- Holds a small camera at the nose of a racing drone, lets the pilot set its tilt, and cushions it in a crash.
- Datum: midway between the two front posts, on the plate they stand on; y forwards, z up.
- Posts: hexagons 5 mm across flats with flats fore and aft, 25 mm tall, at x = 11.5 and -11.5. A plate closes their tops.
- Camera: case 14 mm square, from 9 mm behind its pivot to 3 mm ahead. The pivot is at y = 4.5, z = 16, with an M2 thread in each side. The screws' heads are 4 mm across.
- Tilt: 35 to 53 degrees above level, with a positive stop at 35. At 53 the hood on the lens meets a fin on the upper plate. Friction holds the settings between.
- An elastic cloth band passes round the front, about 6 mm ahead of the datum at the plate and 11.5 mm at z = 10. It needs support there.
- A hood on the lens passes a 50 N blow back along the line of sight, almost all to one side.
- 1,000 a year.

It must give in a crash and grip without extra fasteners, so it is TPU, injection moulded and drawn along the posts. A slide on each side of the mould forms what lies across the draw: the screw holes, the notches in the sleeves and the recess in each cheek's front edge.

Two hexagonal sleeves, 4.9 mm across flats, stretch on to the 5 mm posts. They are 25.3 mm long, so the upper plate squeezes out end play.

Two cheeks, 1.6 mm thick, stand 13.8 mm apart and pinch the 14 mm case. The M2 screws draw them tighter, and that friction holds the tilt. Notches 4.8 mm wide in the sleeves let heads and screwdriver in. Each cheek ends in a round nose of 4.2 mm radius about the pivot. It stands 1.2 mm ahead of the case, so the hood can rest on it at any tilt and the blow misses the camera.

A bar 3.5 mm square crosses between the cheeks where the case lies at 35 degrees. In front, a bib carries the cloth. Its wall is about 2 mm between the cheeks; outside them it is solid, about 5 mm thick, and may sink a little behind the cloth.

The model, in CadQuery:

```python
"""Camera mount. Two sleeves for the front standoffs, a bib behind the band's nose, and cheeks that the camera's screws squeeze against its case.

The drone's nose points to -Y. The brief's datum is at (0, -26, 12) here, and its y runs to -Y."""

import math
import cadquery as cq

PAD_T = 2
BOTTOM_T = 2
ARM_T = 5
MIDDLE_T = 3
STANDOFF_L = 25
Z_ARM = PAD_T + BOTTOM_T
Z_MIDDLE = Z_ARM + ARM_T
Z_BAY = Z_MIDDLE + MIDDLE_T
Z_TOP = Z_BAY + STANDOFF_L
M2_CLEAR = 2.2
POST_X, POST_Y = 11.5, 26
POSTS = [(sx * POST_X, sy * POST_Y) for sy in (-1, 1) for sx in (1, -1)]
STANDOFF_FLATS = 5
SLEEVE_D, SLEEVE_FLATS, SLEEVE_L = 7.2, STANDOFF_FLATS - 0.1, STANDOFF_L + 0.3
LEAD_IN = 0.3  # the chamfer at the mouth of a soft socket
TILT_LOW = 35
PIVOT_Y, PIVOT_Z = -30.5, 28
CAMERA_W = 14
CHEEK_X, CHEEK_T, CHEEK_NOSE_R = CAMERA_W / 2 - 0.1, 1.6, 4.2  # the cheeks pinch the case, and the guard seats on their noses
CHEEK_OUT, CHEEK_TOP, CHEEK_BACK = CHEEK_X + CHEEK_T, Z_TOP - 0.3, -23.5
BIB_FRONT, BIB_TOP, BIB_FLOOR = -37.3, 22, Z_BAY + 1.6  # the bib carries the band's nose
BIB_ROOM = [(-35.3, BIB_TOP, 0), (-31.3, BIB_FLOOR, 1), (-POST_Y, BIB_FLOOR, 0), (-POST_Y, BIB_TOP, 0)]
CHEEK_SIDE = [(-31, Z_BAY, 0), (-35.5, BIB_TOP, 0), (-35.5, 27, 2), (-29.3, 33.3, 1), (-32.4, CHEEK_TOP, 0.6), (CHEEK_BACK, CHEEK_TOP, 1),
              (-16.8, 32.5, 1), (-16.8, 30.5, 1), (CHEEK_BACK, BIB_TOP, 3), (CHEEK_BACK, Z_BAY, 0)]  # behind the band
STOP_BAR, STOP_AT = 3.5, -8.5
DRIVER_WAY = 4.8
BAND_BITE = 0.3  # into the sleeves and the bib
BAND_R = SLEEVE_D / 2 - BAND_BITE
BAND_BOTTOM, BAND_TOP = 12.2, 35.7
BAND_TURN, BAND_LEAN, BAND_CHIN_Y, BAND_NOSE_R = 36, 28, -32.4, 5.5
BAND_FORM_TOP = cq.Plane(origin=(0, -38, 33.5), xDir=(1, 0, 0), normal=(0, -1, 1.2))  # trims the band's form, well above the bib


def outline(corners):
    """A sketch through corners (x, y, radius)."""
    points = [c[:2] for c in corners]
    sketch = cq.Sketch().polygon(points + points[:1])
    for x, y, radius in corners:
        if radius:
            sketch = sketch.vertices(cq.selectors.NearestToPointSelector((x, y, 0))).fillet(radius).reset()
    return sketch


def both_sides(half):
    """The corners of an outline that is symmetric about X = 0."""
    return half + [(-x, y, r) for x, y, r in reversed(half) if x]


def hexagon_d(flats):
    """The diameter over the corners of a hexagon."""
    return flats / math.cos(math.pi / 6)


def band_core(out):
    """The room inside the band, grown by out."""
    r, turn, lean = BAND_R + out, math.radians(BAND_TURN), math.radians(BAND_LEAN)
    shoulder = -POST_Y - r * math.tan(turn / 2)
    plan = [(0, shoulder - (POST_X + r) / math.tan(turn), 0), (POST_X + r, shoulder, r), (POST_X + r, POST_Y + r, r)]
    normal = cq.Vector(0, -math.cos(lean), -math.sin(lean))
    front = cq.Plane(origin=cq.Vector(0, BAND_CHIN_Y, BAND_BOTTOM) + normal * out, xDir=(1, 0, 0), normal=normal)
    return (
        cq.Workplane("XY", origin=(0, 0, BAND_BOTTOM - 1))
        .placeSketch(outline(both_sides(plan)))
        .extrude(BAND_TOP - BAND_BOTTOM + 2)
        .cut(cq.Workplane(front).rect(100, 100).extrude(50))
        .cut(cq.Workplane(BAND_FORM_TOP).rect(100, 100).extrude(50))
        .faces(cq.selectors.DirectionSelector(normal))
        .edges("<X or >X")
        .fillet(BAND_NOSE_R + out)
    )


bib = (
    band_core(BAND_BITE)
    .intersect(
        cq.Workplane("XY", origin=(0, BIB_FRONT, Z_BAY))
        .box(4 * POST_X, -POST_Y - BIB_FRONT, BIB_TOP - Z_BAY, centered=(True, False, False))
    )
    .cut(cq.Workplane("YZ").placeSketch(outline(BIB_ROOM)).extrude(CHEEK_X, both=True))
)

cheek = (
    cq.Workplane("YZ", origin=(CHEEK_X, 0, 0))
    .placeSketch(outline(CHEEK_SIDE))
    .extrude(CHEEK_T)
    .union(
        cq.Workplane("YZ", origin=(CHEEK_X, PIVOT_Y, PIVOT_Z))
        .circle(CHEEK_NOSE_R)
        .extrude(CHEEK_T)
    )
    .faces("<X")
    .edges()
    .filter(lambda e: e.Center().z > BIB_TOP and e.Center().y < -POST_Y)
    .chamfer(LEAD_IN)
)
sleeve = cq.Workplane("XY", origin=(POST_X, -POST_Y, Z_BAY)).circle(SLEEVE_D / 2).extrude(SLEEVE_L)
driver_way = (
    cq.Workplane("XY", origin=(CHEEK_OUT, -POST_Y - SLEEVE_FLATS / 2 - DRIVER_WAY, PIVOT_Z))
    .box(SLEEVE_D, DRIVER_WAY, DRIVER_WAY, centered=(False, False, True))
)
side = cheek.union(sleeve).cut(driver_way)

# the case lies against this bar at the lowest tilt
stop_bar = (
    cq.Workplane("XY")
    .box(2 * CHEEK_X, STOP_BAR, STOP_BAR, centered=(True, False, False))
    .translate((0, CAMERA_W / 2, STOP_AT))
    .rotate((0, 0, 0), (1, 0, 0), 90 - TILT_LOW)
    .translate((0, PIVOT_Y, PIVOT_Z))
)

sleeve_bores = (
    cq.Workplane("XY", origin=(0, 0, Z_BAY))
    .pushPoints(POSTS[:2])
    .polygon(6, hexagon_d(SLEEVE_FLATS))
    .extrude(SLEEVE_L)
)
sleeve_mouths = (
    cq.Workplane("XY", origin=(0, 0, Z_BAY))
    .pushPoints(POSTS[:2])
    .polygon(6, hexagon_d(SLEEVE_FLATS + 2 * LEAD_IN))
    .extrude(2 * LEAD_IN, taper=30)
)
pivot_hole = (
    cq.Workplane("YZ", origin=(0, PIVOT_Y, PIVOT_Z))
    .circle(M2_CLEAR / 2)
    .extrude(2 * POST_X, both=True)
)

mount = (
    side.union(side.mirror("YZ"))
    .union(bib)
    .union(stop_bar)
    .cut(sleeve_bores)
    .cut(sleeve_mouths)
    .cut(pivot_hole)
)

result = mount
```
